This arm joins the output of an exoskeleton's left hip drive to the waist frame and the chest support. Datum: the hip axis, and the thigh's parting face, with z toward the wearer.

- Reducer output ring: 110 mm across, face at z = 26, twelve M4 on a 102 mm circle. A 4 mm clocking pin stands midway between two of them, at radius 50.5 and 136.5 degrees from forward toward up. Inside, the reducer is open 62 mm wide, with screw heads spinning up to z = 14. Its O-ring, 92 mm across, seals on the arm.
- The thigh's rim, 120 mm across, turns at z = 8. With it turns a cable guard 70 mm wide, 62 mm or more from the axis and up to z = 41, from 17 degrees behind straight down to 110 ahead.
- A 20 × 32 × 7 bearing from z = 15 must slide, with a 1.6 mm spring behind it.
- Sensor tube: 47 mm flange seated at z = 25, four M3 on 39 mm.
- A 112 mm cap, two M3 at radius 49, at 75 and 255 degrees. Three wires, up to 3 mm thick, enter under it at 165 degrees.
- Waist rail, on a face at z = 29: six M6 threads, 20 × 30 mm apart, centred 90 mm above the axis. The rail is 60 mm high, about the same centre.
- Chest plate on the same face: M5 screws at (±20, 130.5) and (0, 150.5).
- Torque: 123 N m peak. 50 a year.

Bearing seat, reducer pilot and rail face must agree with one another, so the arm is milled from one piece of 7075 and anodised with the fits masked.

A 120 mm drum wraps the reducer and stays 0.5 mm off the thigh's rim. Inside, a 56 mm boss carries the bearing in a sliding 32 mm seat, deep enough for the spring. The tube's M3 threads are blind, because the reducer's grease lies behind them.

From the drum a tab 60 mm wide and 15 mm thick rises to 160 mm, blended with large radii. At the rail's screws, 123 N m gives about 23 MPa. The thickness is used by the fasteners: M6 heads sink 7 mm and clamp on 8 mm, and the chest plate's threads go 11.5 mm deep.

The rail's lower edge lies 60 mm above the axis, and the drum, 60 mm in radius, stands 3.5 mm above the rail's face, so a fully round drum would touch the rail. The drum therefore has a flat there, 59.5 mm above the axis and down to z = 29, for a gap of 0.5 mm. The M6 screws' play of 0.3 mm in their 6.6 mm holes can't close it.

A channel 14 mm wide and 4.5 mm deep brings the wires in under the cap. The clocking hole is 4.2 mm, for easy fitting over the pin.

CAD program (CadQuery, mm):

```python
"""Hip arm left. x forward, y up from the hip axis, z inward."""

import math
import cadquery as cq

HIP_RANGE = (-17, 110)
CLEARANCE = {3: 3.4, 4: 4.5, 5: 5.5, 6: 6.6, 8: 9}
PITCH = {3: 0.5, 4: 0.7, 5: 0.8, 6: 1, 8: 1.25}
SINK = 2.24  # head of an ISO 10642 screw, in diameters
LEAD = 0.5  # lead-in of seats and pilots
CLOCK_PIN = (4, 10)
RAIL_UP = 90
BAR_H = 60  # height of the waist rail
DRUM = 120
SKIRT = 8
GAP = 0.5
GEAR_D = 110
GEAR_FACE = 26
RING_CIRCLE = 102
GEAR_SCREWS = 12
DOWEL_AT = 15
ARM_BEARING = (20, 32, 7)
ARM_SEAT = 32.025
WAVE_FITTED = 1.6
ARM_BOSS = 56
ARM_BOSS_Z = 15
ARM_LIP = 26
STOP_R = 50.5
CLOCK_PLAY = 0.2
TUBE_FLANGE = 47
TUBE_SEAT = 25
TUBE_CIRCLE = 39
CAP_R = 49
CAP_AT = 75
ARM_TOP, TAB_W, TAB_UP, TAB_Z, TAB_BLEND = 32.5, 60, 160, (14, 29), 75
ARM_SCREWS = [(x, y) for x in (-20, 0, 20) for y in (-15, 15)]
CHANNEL_AT, CHANNEL_W, CHANNEL_Z = 165, 14, 28
CHEST_FOOT = 120.5
CHEST_SCREWS = [(-20, 10), (20, 10), (0, 30)]


def sin(a):
    return math.sin(math.radians(a))


def cos(a):
    return math.cos(math.radians(a))


def polar(r, angles):
    return [(r * cos(a), r * sin(a)) for a in angles]


def circle_of(d, count, first=0):
    return polar(d / 2, [first + k * 360 / count for k in range(count)])


def level(z):
    return cq.Workplane("XY", origin=(0, 0, z))


def tap(body, z, points, m, depth, beyond=2):
    """A blind thread, with the core hole so many pitches beyond it."""
    body = body.copyWorkplane(level(z)).pushPoints(points).hole(m, depth)
    return (
        body.copyWorkplane(level(z))
        .pushPoints(points)
        .hole(m - PITCH[m], depth + beyond * PITCH[m])
    )


TUBE_HOLES = circle_of(TUBE_CIRCLE, 4, 45)
CAP_HOLES = circle_of(2 * CAP_R, 2, CAP_AT)
HIP_PIN = 90 + sum(HIP_RANGE) / 2

drum = level(SKIRT + GAP).circle(DRUM / 2).extrude(ARM_TOP - SKIRT - GAP)

# The tab runs into the drum through a blend on each side
half = TAB_W / 2
blend_x = half + TAB_BLEND
blend_y = math.sqrt((DRUM / 2 + TAB_BLEND) ** 2 - blend_x**2)
blend_angle = math.degrees(math.atan2(blend_y, blend_x))
foot_x, foot_y = polar(DRUM / 2, [blend_angle])[0]
mid_x = blend_x - TAB_BLEND * cos(blend_angle / 2)
mid_y = blend_y - TAB_BLEND * sin(blend_angle / 2)
tab = (
    level(TAB_Z[0])
    .moveTo(foot_x, foot_y)
    .threePointArc((mid_x, mid_y), (half, blend_y))
    .lineTo(half, TAB_UP - half)
    .threePointArc((0, TAB_UP), (-half, TAB_UP - half))
    .lineTo(-half, blend_y)
    .threePointArc((-mid_x, mid_y), (-foot_x, foot_y))
    .threePointArc((0, -DRUM / 2), (foot_x, foot_y))
    .close()
    .extrude(TAB_Z[1] - TAB_Z[0])
)

# a flat on the drum, clear of the rail's lower edge
flat_y = RAIL_UP - BAR_H / 2 - GAP
flat = (
    level(TAB_Z[1])
    .center(0, (flat_y + DRUM) / 2)
    .rect(TAB_W, DRUM - flat_y)
    .extrude(ARM_TOP - TAB_Z[1])
)

# The reducer's pilot, the bearing boss and the sensor tube's seat
seat_top = ARM_BOSS_Z + ARM_BEARING[2] + WAVE_FITTED
bore = (
    cq.Workplane("XZ")
    .polyline(
        [
            (0, SKIRT + GAP),
            (GEAR_D / 2 + LEAD, SKIRT + GAP),
            (GEAR_D / 2, SKIRT + GAP + LEAD),
            (GEAR_D / 2, GEAR_FACE),
            (ARM_BOSS / 2, GEAR_FACE),
            (ARM_BOSS / 2, ARM_BOSS_Z),
            (ARM_SEAT / 2 + LEAD, ARM_BOSS_Z),
            (ARM_SEAT / 2, ARM_BOSS_Z + LEAD),
            (ARM_SEAT / 2, seat_top),
            (ARM_LIP / 2, seat_top),
            (ARM_LIP / 2, TUBE_SEAT),
            (TUBE_FLANGE / 2, TUBE_SEAT),
            (TUBE_FLANGE / 2, ARM_TOP - LEAD),
            (TUBE_FLANGE / 2 + LEAD, ARM_TOP),
            (0, ARM_TOP),
        ]
    )
    .close()
    .revolve(360, (0, 0, 0), (0, 1, 0))
)

# the leg's wires come in under the cap
channel = (
    level(CHANNEL_Z)
    .center(DRUM / 2, 0)
    .rect(DRUM, CHANNEL_W)
    .extrude(ARM_TOP - CHANNEL_Z)
    .rotate((0, 0, 0), (0, 0, 1), CHANNEL_AT)
)

arm = drum.union(tab).cut(flat).cut(bore).cut(channel)

arm = tap(arm, TUBE_SEAT, TUBE_HOLES, 3, 6.5)  # blind: the reducer's grease lies behind

# The reducer's screws and clocking pin, the cap's threads
arm = (
    arm.copyWorkplane(level(ARM_TOP))
    .pushPoints(circle_of(RING_CIRCLE, GEAR_SCREWS, HIP_PIN - DOWEL_AT))
    .cskHole(CLEARANCE[4], SINK * 4, 90)
)
arm = (
    arm.copyWorkplane(level(ARM_TOP))
    .pushPoints(polar(STOP_R, [HIP_PIN]))
    .hole(CLOCK_PIN[0] + CLOCK_PLAY)
)
arm = arm.copyWorkplane(level(ARM_TOP)).pushPoints(CAP_HOLES).hole(3)

# The rail's screws, with their heads in the lower face
rail_screws = [(x, y + RAIL_UP) for x, y in ARM_SCREWS]
arm = arm.copyWorkplane(level(TAB_Z[1])).pushPoints(rail_screws).hole(CLEARANCE[6])
arm = arm.cut(level(TAB_Z[0]).pushPoints(rail_screws).circle(11 / 2).extrude(7))

arm = tap(arm, TAB_Z[1], [(x, y + CHEST_FOOT) for x, y in CHEST_SCREWS], 5, 11.5)

result = arm
```
